- Carries the rating text on one side of a small black nylon servo case, and covers the joint between two case parts.
- The side is flat for 14.8 mm between its rounded corners.
- Heights from the lower joint: that joint, with its 0.08 mm chamfer, stays uncovered; the joint to be covered is at 6.5 mm; the side is flat up to about 8.9 mm.
- The text needs at least 12 × 7 mm.
- The case slides through an opening that leaves 0.19 mm over its width in total.
- A user who repairs the gears must be able to open the covered joint with a knife.
- 0 to 55 °C, handled with greasy fingers; 200,000 a year.

Only 0.19 mm is free in the opening, so whatever covers the joint must be a film. Self-adhesive PET at 0.1 mm leaves 0.09 mm, resists grease and can still be slit along the joint.

I make the label 14.0 mm long, 0.8 mm less than the flat; on a longer one than the flat, the ends would have to bend round the corners and could lift. At 8.0 mm high, starting 0.5 mm above the lower joint, it ends at 8.5 mm. It therefore covers the joint at 6.5 mm with 2 mm to spare and stays on the flat.

Cutting and placing can shift an edge by some 0.3 mm. A label of the whole flat length that starts right at the lower chamfer has no room for that: an end runs onto a corner and can lift, or the lower edge covers the joint that must stay free. The smaller label has 0.4 mm all round, and still has room for the text.

The outline is a plain rectangle with 0.1 mm corners, cut on a steel-rule die.

CAD program (build123d, mm):

```python
"""Label, lying flat with its adhesive face at z = 0. y = 0 is its lower edge, which sits 0.5 above the lower joint."""

from build123d import *

LABEL_L, LABEL_H, LABEL_T, LABEL_R = 14.0, 8.0, 0.1, 0.1  # leaves 0.4 of the flat all round, for cutting and placing

with BuildPart() as label:
    with BuildSketch():
        RectangleRounded(LABEL_L, LABEL_H, LABEL_R, align=(Align.CENTER, Align.MIN))
    extrude(amount=LABEL_T)

result = label.part
```
